The hollow iron pedestal of an industrial arm has a window in its side, 28 mm wide and 64 high, through which a fitter reaches the cable harness; this part closes it to IP40, against chips and other solids of 1 mm and more, and comes off for service. Measured from the window's centre, four M4 threads, 7 mm deep, lie at 22 mm to each side and 42 mm up and down, in a face milled flat over 64 x 104 mm. It carries no load but a knock from a boot or a trolley, and 100 are needed a year.

This is a flat lid that has to stay flat and take a kick. I cut it by laser from S235 plate and powder coat it; there is nothing to bend or mill. At 60 x 100 mm it stays 2 mm inside the milled face all round, so it never rides on rough casting, and it overlaps the window by 16 mm at the sides and 18 at the ends. Metal on a milled face leaves no gap that a 1 mm wire could enter, so IP40 needs no gasket.

The thickness is 5 mm. That is stiff between screws 84 mm apart, and an M4 x 10 screw then has 5 mm in the thread and can't run past its 7 mm. The four holes are 4.5 mm, with 8 mm from their centres to the edge, and the corners have a radius of 8 so that they don't catch a sleeve.

The part in FreeCAD (millimetres):

```python
"""Side plate."""

import FreeCAD as App
import Part
from FreeCAD import Vector

CLEARANCE = {3: 3.4, 4: 4.5, 5: 5.5, 6: 6.6, 8: 9.0, 10: 11.0, 16: 18.0}


def corners(across, high, at=(0, 0)):
    return [(at[0] + i * across / 2, at[1] + j * high / 2) for i, j in ((1, 1), (-1, 1), (-1, -1), (1, -1))]


SIDE_SCREWS = corners(44, 84)  # of the cover over a window to the harness
SIDE_PLATE_T = 5

plate = Part.makeBox(60, 100, SIDE_PLATE_T, Vector(-30, -50, 0))
upright = [e for e in plate.Edges if abs(e.BoundBox.ZLength - SIDE_PLATE_T) < 0.01]
plate = plate.makeFillet(8, upright)

holes = [Part.makeCylinder(CLEARANCE[4] / 2, SIDE_PLATE_T + 2, Vector(x, y, -1)) for x, y in SIDE_SCREWS]
result = plate.cut(holes)
Part.show(result)
```
